On a small carburettor this cover closes the fuel pump, carries the priming bulb and holds both throttle stops, which must return to the same place after service. From the centre of the engine face (x across, y to the filter, z up), it lies on a gasket at z 15.2, between mounting faces at y 0 and 30, under M4 screws at (−11.9, 4.2) and (8.7, 25.8). The pump diaphragm works over a 10 mm circle at (4.3, 8.3). Through the gasket the cover meets the body's ports: the engine's pulse at (−0.4, 2.7), fuel at (−8, 9.2), which it leads to the inlet needle at (−7.5, 18.1), and the priming suction at (7.2, 18.5). The body's top, at z 14, has locating holes 2.5 mm across and 2.2 mm deep at (−5, 3) and (−12.7, 26.5). About (−1.6, 15) sit a bulb with a flange 21.2 mm across and 1.4 mm thick, pressed down by a flat plate, and a rubber valve whose 3.5 mm stem has its bead 1.8 mm down. A 3.3 mm return barb enters along x at (−20, 13.5, 18.4). The M4 idle screw lies along x at y 13.2, z 17.9, its spring against x 28.3. The throttle lever pushes up with 110 N near (19.5, 20, 13). Yearly need: 200,000.

So many functions in one piece suit a die casting, in aluminium A380, with one parting and the round holes drilled afterwards.

Two pins, 2.42 mm across and 2.8 mm long, are cast on the underside. They pass through the gasket and place the throttle stops, one way round only, without bought dowels.

The bulb's groove is 1.2 mm deep, so the plate squeezes the 1.4 mm flange by 0.2 mm and seals it. Inside the groove the valve's bead snaps under a 1.8 mm shoulder into the return room, which the gasket closes from below. The dry side of the pump is a shallow dish, 10 mm across and 1.1 mm deep.

One arm carries the idle screw and the full-throttle stop. Its beam is about 3.7 mm wide and 5.4 mm high where it leaves the cover: 110 N at 5 mm gives about 31 MPa, low for this alloy.

The part in FreeCAD (millimetres):

```python
"""Pump cover."""

import FreeCAD as App
import Part
from FreeCAD import Vector
from math import copysign, cos, radians, sin, tan

X = Vector(1, 0, 0)
Y = Vector(0, 1, 0)
Z = Vector(0, 0, 1)
LENGTH = 30
TOP = 14
LEFT = -15.5
LEAD_IN = 0.15
UNREAMED = 0.5
GASKET_GAP = 1.2
SET_BACK = 0.2  # the pump stack stays behind both mounting faces
PUMP_OUTLINE = [(LEFT, SET_BACK, 0.8), (11.2, SET_BACK, 0.8), (11.2, 11.8, 1), (14.5, 14, 1), (14.5, LENGTH - SET_BACK, 1), (LEFT, LENGTH - SET_BACK, 1)]
PUMP_AT = (4.3, 8.3)
PUMP_R = 5
PULSE_PORT = (-0.4, 2.7)
INLET_PORT = (-8, 9.2)
PURGE_PORT = (7.2, 18.5)
PORT_D = 1.8
DOWELS, DOWEL_HOLE, DOWEL_PLAY, DOWEL_H = [(-5, 3), (-12.7, 26.5)], 2.5, 0.08, 2.8  # cast pins locate the pump stack, one way round only
CHANNEL_W = 2.2
COVER_Z, COVER_PARTING, COVER_STEP, COVER_TOP = TOP + GASKET_GAP, 16.3, 17.3, 22.9
BULB_AT, TOP_SCREW_OFFSET, TOP_SCREW_HOLE = Vector(-1.6, 15, 0), Vector(10.3, 10.8, 0), 4.5
TOP_SCREWS = [BULB_AT - TOP_SCREW_OFFSET, BULB_AT + TOP_SCREW_OFFSET]
RETAINER_R = 14.3
RETAINER_END = 3.9
BULB_SEAT, BULB_GROOVE = 1.2, (7.9, 11.2)  # the retainer squeezes the flange into this groove
VALVE_STEM = 3.3
VALVE_NECK = 1.8
RETURN_ROOM = (2.6, 2.2)
SUCTION_WAY, SUCTION_R, SUCTION_SLANT = (Vector(*PURGE_PORT, 0) - BULB_AT).normalize(), (3.4, 5.2), 12  # from under the rim of the rubber valve to the purge channel
RETURN_AT = Vector(-20, 13.5, 18.4)
RETURN_TUBE = 3.3
BARB_SHANK = 4.5
ARM_X, ARM_Y, ARM_TOP, ARM_BOTTOM = (23.6, 28.3), (7.4, 20, 23.9), 21.7, 13.1
IDLE_AT = Vector(ARM_X[1], 13.2, 17.9)
METER_AT = (1, 15)
ROCKER = App.Placement(Vector(*METER_AT, 0), App.Rotation(Z, 160))  # x runs toward the inlet needle in the body, over which the fuel channel ends
NEEDLE_ARM = 9
INLET_NEEDLE = tuple(ROCKER.multVec(X * NEEDLE_ARM))[:2]


class Bore:
    def __init__(self, name, at, along, d, depth, point=118, thread=None, reamed=False):
        self.name, self.at, self.along, self.d, self.depth = name, at, along, d, depth
        self.point, self.thread, self.reamed = point, thread, reamed


def link(name, port, face, way, d):
    """A slanted drilling from the pump chamber to a port, which passes behind the sealing land."""
    run, slope, start = Vector(*port, 0) - Vector(*PUMP_AT, 0), radians(30), 1.8
    depth = (run.Length - start) / cos(slope)
    run.normalize()
    return Bore(name, Vector(*PUMP_AT, face) + run * start, run * cos(slope) + way * sin(slope), d, depth)


COVER_BORES = [
    *[Bore("screw hole", p + Z * COVER_TOP, -Z, TOP_SCREW_HOLE, COVER_TOP - COVER_Z + 0.5) for p in TOP_SCREWS],
    Bore("valve seat", BULB_AT + Z * COVER_TOP, -Z, VALVE_STEM, VALVE_NECK + 0.5),
    Bore("suction port", BULB_AT + SUCTION_WAY * SUCTION_R[0] + Z * COVER_TOP, (SUCTION_WAY * tan(radians(SUCTION_SLANT)) - Z).normalize(), 1.1, 7.3),
    Bore("pulse port", Vector(*PULSE_PORT, COVER_Z), Z, PORT_D, 3.5),
    link("pulse link", PULSE_PORT, COVER_Z, Z, 1.2),
    Bore("return barb seat", RETURN_AT, X, RETURN_TUBE, BARB_SHANK + UNREAMED, reamed=True),
    Bore("return passage", RETURN_AT, X, 2, BULB_AT.x - RETURN_AT.x - 0.8),
    Bore("idle screw", IDLE_AT, -X, 3.3, 7, thread=(4, 0.7, 6.2)),
]


def outline(corners, at=Vector(0, 0, 0), x=X, y=Y, inset=0):
    """A wire from (x, y) corners, of which those with a third number are rounded by it.

    An inset moves the sides of a counterclockwise outline inward.
    """
    points = [at + x * c[0] + y * c[1] for c in corners]
    normal = x.cross(y)
    bends = []
    for i, corner in enumerate(corners):
        before = (points[i] - points[i - 1]).normalize()
        after = (points[(i + 1) % len(points)] - points[i]).normalize()
        p = points[i] + normal.cross(before + after) * (inset / (1 + before.dot(after)))
        if len(corner) == 3:
            r = corner[2] - copysign(inset, before.cross(after).dot(normal))
            half = before.getAngle(after) / 2
            middle = p + (after - before).normalize() * (r / cos(half) - r)
            bends.append((p - before * (r * tan(half)), middle, p + after * (r * tan(half))))
        else:
            bends.append((p,))
    edges = []
    for bend, following in zip(bends, bends[1:] + bends[:1]):
        if len(bend) == 3:
            edges.append(Part.Arc(*bend).toShape())
        edges.append(Part.LineSegment(bend[-1], following[0]).toShape())
    return Part.Wire(edges)


def turned(profile, at, along=Z):
    """A solid of revolution from (radius, z) corners, with its z axis set at a point along a direction."""
    side = along.cross(Y).normalize()
    return Part.Face(outline(profile, at, side, along)).revolve(at, along, 360)


def drafted(corners, z, height, angle, edge=0):
    """A prism that narrows away from its foot at z, upward or downward; edge rounds its far face."""
    foot = outline(corners, Z * z)
    head = outline(corners, Z * (z + height), inset=abs(height) * tan(radians(angle)))
    prism = Part.makeLoft([foot, head], True, True)
    if edge:
        far = max(prism.Faces, key=lambda f: abs(f.CenterOfMass.z - z))
        prism = prism.makeFillet(edge, far.Edges)
    return prism


def drilled(bores):
    """The room that drills and taps leave."""
    rooms = []
    for b in bores:
        r, tip = b.d / 2, b.depth + round(b.d / 2 / tan(radians(b.point / 2)), 4)
        mouth = [(b.thread[0] / 2, -0.2), (b.thread[0] / 2, b.thread[2]), (r, b.thread[2])] if b.thread else [(r, -0.2)]
        if b.reamed:
            mouth = [(r + LEAD_IN, -0.2), (r + LEAD_IN, 0), (r, LEAD_IN)]
        rooms.append(turned([(0, -0.2), *mouth, (r, b.depth), (0, tip)], b.at, b.along))
    return rooms


def channel(start, end):
    """The room of a cast channel between two ports."""
    start, end = Vector(*start, COVER_Z), Vector(*end, COVER_Z)
    along = (end - start).normalize()
    across = Z.cross(along)
    wires = []
    for r, h in ((CHANNEL_W / 2, 0), (CHANNEL_W / 2 - tan(radians(10)), 1)):
        a, b, side, tip = start + Z * h, end + Z * h, across * r, along * r
        wires.append(Part.Wire([
            Part.LineSegment(a - side, b - side).toShape(),
            Part.Arc(b - side, b + tip, b + side).toShape(),
            Part.LineSegment(b + side, a + side).toShape(),
            Part.Arc(a + side, a - tip, a - side).toShape(),
        ]))
    return Part.makeLoft(wires, True, True)


def diamond(middle_r, end_r):
    """The outline round the bulb and its two screws, as corners with radii."""
    lean = (middle_r - end_r) / TOP_SCREW_OFFSET.Length
    along = Vector(TOP_SCREW_OFFSET).normalize()
    across = Z.cross(along)
    tip, side = along * (middle_r / lean), across * (middle_r / (1 - lean**2) ** 0.5)
    return [(p.x, p.y, r) for p, r in ((tip, end_r), (side, middle_r), (-tip, end_r), (-side, middle_r))]


def bulb_pad():
    """The raised pad under the bulb and its retainer, with 2 degrees of draft."""
    corners = diamond(RETAINER_R - 0.7, RETAINER_END - 0.6)
    return drafted(corners, COVER_STEP, COVER_TOP - COVER_STEP, 2).translated(BULB_AT)


def cover_casting():
    """The pump cover as it leaves the die."""
    (inner, outer), (front, beam, back), (boss_x, boss_y, boss_z) = ARM_X, ARM_Y, tuple(RETURN_AT)
    (lip, rim), pin = BULB_GROOVE, (DOWEL_HOLE - DOWEL_PLAY) / 2
    arm = [(inner, beam, 2), (inner, front, 0.6), (outer, front, 0.6), (outer, beam + 0.8, 1), (inner, back, 3)]
    return_boss = [(boss_x, boss_y - 3.6), (-10, boss_y - 3.6), (-10, boss_y + 3.6), (boss_x, boss_y + 3.6)]
    cover = drafted(PUMP_OUTLINE, COVER_PARTING, COVER_STEP - COVER_PARTING, 5).multiFuse([
        drafted(PUMP_OUTLINE, COVER_PARTING, COVER_Z - COVER_PARTING, 5),
        drafted(return_boss, COVER_PARTING, boss_z - COVER_PARTING, 3.5),
        drafted(return_boss, COVER_PARTING, COVER_Z - COVER_PARTING, 5),
        drafted([*arm, (8, back), (8, 16.5), (11.9, 16.5), (11.9, beam, 2.5)], COVER_PARTING, ARM_TOP - COVER_PARTING, 2, edge=0.35),  # arm for the idle screw
        drafted([*arm, (16.5, back, 0.6), (16.5, beam, 0.6)], COVER_PARTING, ARM_BOTTOM - COVER_PARTING, 2.7),  # its underside stops the throttle wide open
    ])
    underside = outline([(front - 0.2, COVER_PARTING), (front + 2.1, ARM_BOTTOM, 4), (IDLE_AT.y, ARM_BOTTOM), (IDLE_AT.y, 11), (front - 0.2, 11)], X * (inner - 1), Y, Z)
    cover = cover.cut(Part.Face(underside).extrude(X * 7))

    # round upper half of the return boss
    barrel_at = Vector(boss_x + 0.2, boss_y, boss_z)
    barrel = Part.Face(outline([(0, 0), (3.2, 0), (3.2, 9), (0, 9)], barrel_at, Y, X)).revolve(barrel_at, X, 180)
    additions = [barrel, bulb_pad()]
    # sloping roofs over the pump chamber and the purge channel
    additions.append(drafted([(0.6, 0.6), (10.8, 0.6), (10.8, 12), (0.6, 12)], COVER_STEP, 2.8, 48))
    additions.append(drafted([(6, 14.2), (14.2, 14.2), (14.2, 23), (6, 23)], COVER_STEP, 2.6, 48))
    # boss over the pulse port
    additions.append(turned([(0, 0), (2.2, 0), (1.9, 2.4, 0.5), (0, 2.4)], Vector(*PULSE_PORT, COVER_STEP)))
    for p in DOWELS:
        additions.append(turned([(0, 0), (pin, 0), (pin, DOWEL_H - 0.5), (pin - 0.3, DOWEL_H), (0, DOWEL_H)], Vector(*p, COVER_Z), -Z))
    for addition in additions:
        cover = cover.fuse(addition)
    cover = cover.removeSplitter()

    # groove of the bulb, round the seat of the valve
    cover = cover.cut(turned([(lip - 0.15, 0), (lip, -BULB_SEAT, 0.2), (rim, -BULB_SEAT, 0.3), (rim + 0.15, 0)], BULB_AT + Z * COVER_TOP))
    # return room, which the gasket closes
    room_h = COVER_TOP - VALVE_NECK - COVER_Z
    cover = cover.cut(turned([(0, 0), (RETURN_ROOM[0], 0), (RETURN_ROOM[1], room_h), (0, room_h)], BULB_AT + Z * COVER_Z))
    for p in TOP_SCREWS:  # cored leads of the screw holes
        cover = cover.cut(turned([(0, 0), (TOP_SCREW_HOLE / 2 - 0.4, 0), (TOP_SCREW_HOLE / 2 - 0.8, 4.5), (0, 4.5)], p + Z * COVER_TOP, -Z))
    # dry side of the pump
    cover = cover.cut(turned([(0, 0), (PUMP_R, 0), (PUMP_R - 2.2, 1.1, 2), (0, 1.1)], Vector(*PUMP_AT, COVER_Z)))
    suction_end = BULB_AT + SUCTION_WAY * SUCTION_R[1]
    for start, end in ((INLET_PORT, INLET_NEEDLE), (PURGE_PORT, (suction_end.x, suction_end.y))):
        cover = cover.cut(channel(start, end))
    return cover


result = cover_casting()
for room in drilled(COVER_BORES):
    result = result.cut(room)
result = result.removeSplitter()
Part.show(result)
```
